- Carries a delta robot below and its controller above.
- Datum: middle of the front edge; x right, y back.
- Posts at x = ±100: M6 at y = 12, 70, 120; 5 mm dowels at 40, 95. They support it up to y = 160.
- Three shoulder brackets round (-15, 295), facing 180°, 300° and 60°. Each has M5 screws at radii -8 and 34 and 4 mm dowels at 4 and 22, all 17.5 mm counterclockwise of its radius.
- Motor cables with plugs rise 46 mm counterclockwise at radius 34.
- M16 x 1.5 gland at (-15, 295), with a cable guide in the same thread from below; 28 mm lens at (0, 163); feeder cables at (83, 148).
- Hood walls at x = ±105: M4 from below at y = 190, 265, 400; 4 mm dowel at 26.
- Drives, relay, camera mount, five mains cable clips, three earth terminals and a deck screw on from above; the plate is anodised, but stays bare under the earth terminals; three M6 rubber buffers from below.
- Load: 47 N reversing at the delta's axis. Sag there under 0.02 mm.
- Room: 240 x 450 mm. Indoors; 120 a year.

The sag sets the thickness. The overhang is 295 - 160 = 135 mm. As a beam clamped at the posts, with about 180 mm of width left beside a cable hole, 15 mm of aluminium gives 47 x 135³ / (3 x 69,000 x 50,600) = 0.01 mm. A flat 220 x 420 mm plate of 6061 needs no ribs and can be milled from stock.

Screw heads for posts and brackets sink 7 and 6 mm, so the upper face stays free for the electronics. The M4 and M3 threads for these are blind, 9 and 8 mm deep.

The servo cables get 28 mm holes, which pass their plugs; the lens gets 34 mm. These holes and the feeder's cable slot are chamfered 1 mm on both faces, as cables rub on most of them.

All dowel holes are 0.02 mm under size. The pins stay pressed in this plate, and posts, brackets and walls slip onto them.

CAD program (build123d, mm):

```python
"""Top plate."""

import math
from build123d import *

PITCH = {2: 0.4, 2.5: 0.45, 3: 0.5, 4: 0.7, 5: 0.8, 6: 1, 8: 1.25, 16: 1.5}  # ISO metric coarse; M16 is the cable gland's fine thread
CLEAR = {2.5: 2.9, 3: 3.4, 4: 4.5, 5: 5.5, 6: 6.6, 8: 9}  # clearance holes
SINK = {3: 6, 4: 8, 5: 10, 6: 11, 8: 15}  # counterbores for ISO 4762 heads
TIGHT = -0.02
WIDTH = 220
CORNER = 1.5  # chamfer on the four upright edges
POST_T = 20
POST_X = (WIDTH - POST_T) / 2
HEAD_SCREWS, HEAD_DOWELS, HEAD_SINK = (12, 70, 120), (40, 95), 7
TOP_Z, TOP_T = 445, 15
TOP_L = 420
UNDER_Z = TOP_Z - TOP_T
FEEDER_WAY, FEEDER_WAY_SIZE = (83, 148), (32, 20)  # the post leaves 23 x 20 of it open for the plugs
DELTA = Vector(-15, 295, 350)  # middle of the three shoulder axes
AZIMUTHS = (180, 300, 60)
SHOULDER_R = 40
ARM_L = 120
ARM_RANGE = (-30, 90)  # degrees below level
BRACKET_Y = (10, 25)
RISER_TOP = UNDER_Z - DELTA.Z
RISER_SCREWS = (-48, -6)
RISER_DOWELS = (-36, -18)
RISER_SINK = 6
MOTOR_WAY, MOTOR_WAY_D, WAY_EDGE = (-6, 46), 28, 1  # cable holes in the top plate; a servo's plug passes beside the other lead
BUFFER_D = 20
BUFFER_H = 24
BUFFER_GAP = 0.1
BUFFER_SPACERS = (20, 0, 0)  # the left arm reaches past the top plate, so its buffer hangs lower and further in
GLAND = 16
HUB_D = 52
ARM_ROOT = 12
ARM_TIP = 8.5
FEEDER_Y = 163
WALL_T = 10  # side walls of the hood
WALL_X, WALL_IN = (WIDTH - WALL_T) / 2, WIDTH / 2 - WALL_T
WALL_SCREWS, WALL_DOWEL = (190, 265, 400), 26
DRIVE_FEET = 64
DRIVES = [(-14, 61 + 30 * k) for k in range(3)]
RELAY_AT = (67, 85)
RELAY_FEET = 40
MAINS_CLIP = dict(d=6, wide=10, thick=1.2, screw=4, reach=11)
MAINS_Z = MAINS_CLIP["d"] / 2 + MAINS_CLIP["thick"]
MAINS_LANE = 139.5
MAINS_X = WALL_IN - MAINS_Z
MAINS_CLIPS = [((-19, MAINS_LANE), 90), ((28, MAINS_LANE), 90), ((77, 194), 135), ((MAINS_X, 270), 180), ((MAINS_X, 360), 180)]  # where the mains cable is held, and the way to the clip's screw
PLATE_EARTHS = [(-66, 192), (20, 392), (10, 26)]
CAMERA_SQ = 29
LENS_WAY = 34
MOUNT_SCREWS = (-10, 10)
MOUNT_SCREW_Y = 16
DECK_Y = 282
DECK_HOLES = [(x, y) for x in (-49, 49) for y in (-87, 87)]
Z = Vector(0, 0, 1)
DOWN = (Align.CENTER, Align.CENTER, Align.MAX)


def round_holes(d, places):
    with Locations(*places):
        Circle(d / 2)


def drill(d, deep):
    Cylinder(d / 2, deep, align=DOWN, mode=Mode.SUBTRACT)


def tap(d, deep):
    """A blind thread, drilled three pitches deeper."""
    drill(d, deep)
    drill(d - PITCH[d], deep + 3 * PITCH[d])


def sink(d, deep, through):
    drill(CLEAR[d], through)
    drill(SINK[d], deep)


SHOULDERS = [Pos(DELTA) * Rot(0, 0, a) * Pos(SHOULDER_R, 0, 0) for a in AZIMUTHS]


def spot(frame, x, y, z):
    return (frame * Pos(x, y, z)).position


def under_top(places):
    """Where places (x, y) of the three shoulders lie on the top plate."""
    return [tuple(spot(s, x, y, 0))[:2] for s in SHOULDERS for x, y in places]


RISER_MID = sum(BRACKET_Y) / 2
BRACKET_SCREWS = under_top([(x, RISER_MID) for x in RISER_SCREWS])
BRACKET_DOWELS = under_top([(x, RISER_MID) for x in RISER_DOWELS])
MOTOR_WAYS = under_top([MOTOR_WAY])
MOUNT_Y = FEEDER_Y + CAMERA_SQ / 2
DRIVE_SCREWS = [(x + s * DRIVE_FEET, y) for x, y in DRIVES for s in (-1, 1)]
RELAY_SCREWS = [(RELAY_AT[0], RELAY_AT[1] + s * RELAY_FEET) for s in (-1, 1)]
UNIT_SCREWS = DRIVE_SCREWS + RELAY_SCREWS + [(x, MOUNT_Y + MOUNT_SCREW_Y) for x in MOUNT_SCREWS]
DECK_POSTS = [(x, DECK_Y + y) for x, y in DECK_HOLES]
FLOOR_CLIPS = [Pos(x, y, 0) * Rot(0, 0, turn) * Pos(MAINS_CLIP["reach"], 0, 0) for (x, y), turn in MAINS_CLIPS]
CLIP_SCREWS = [tuple(at.position)[:2] for at in FLOOR_CLIPS]


def arm_half(x):
    return ARM_ROOT + (ARM_TIP - ARM_ROOT) * (x - HUB_D / 2) / (ARM_L - HUB_D / 2)


def buffer_x(spacer):
    """How far out the dome of a buffer meets the back of the raised arm."""
    taper = math.atan(arm_half(0) - arm_half(1))
    slope, clear = math.radians(-ARM_RANGE[0]) - taper, arm_half(0) * math.cos(taper) + BUFFER_D / 2 + BUFFER_GAP
    return ((RISER_TOP - spacer - BUFFER_H + BUFFER_D / 2) * math.cos(slope) - clear) / math.sin(slope)


BUFFERS = [tuple(spot(s, buffer_x(spacer), 0, 0))[:2] for s, spacer in zip(SHOULDERS, BUFFER_SPACERS)]


def both_sides(x, ys):
    return [(s * x, y) for s in (-1, 1) for y in ys]


def top_ways():
    with BuildSketch() as ways:
        round_holes(MOTOR_WAY_D, MOTOR_WAYS)
        round_holes(LENS_WAY, [(0, FEEDER_Y)])
        with Locations(FEEDER_WAY):
            SlotOverall(*FEEDER_WAY_SIZE)
    return ways.sketch


with BuildPart() as top:
    Box(WIDTH, TOP_L, TOP_T, align=(Align.CENTER, Align.MIN, Align.MAX))
    chamfer(top.edges().filter_by(Axis.Z), CORNER)
    extrude(top_ways(), TOP_T, -Z, mode=Mode.SUBTRACT)
    chamfer([edge for face in top.faces().filter_by(Axis.Z) for wire in face.inner_wires() for edge in wire.edges()], WAY_EDGE)
    with Locations(*both_sides(POST_X, HEAD_SCREWS)):
        sink(6, HEAD_SINK, TOP_T)
    with Locations(*both_sides(POST_X, HEAD_DOWELS)):
        drill(5 + TIGHT, TOP_T)
    with Locations(*BRACKET_SCREWS):
        sink(5, RISER_SINK, TOP_T)
    with Locations(*BRACKET_DOWELS, *both_sides(WALL_X, [WALL_DOWEL])):
        drill(4 + TIGHT, TOP_T)
    with Locations(*both_sides(WALL_X, WALL_SCREWS)):
        drill(CLEAR[4], TOP_T)
    with Locations(*UNIT_SCREWS, *PLATE_EARTHS, *CLIP_SCREWS):
        tap(4, 9)
    with Locations((DELTA.X, DELTA.Y)):
        drill(GLAND, TOP_T)
    with Locations(*DECK_POSTS):
        tap(3, 8)
    with Locations(*BUFFERS):
        drill(6, TOP_T)

result = top.part
```
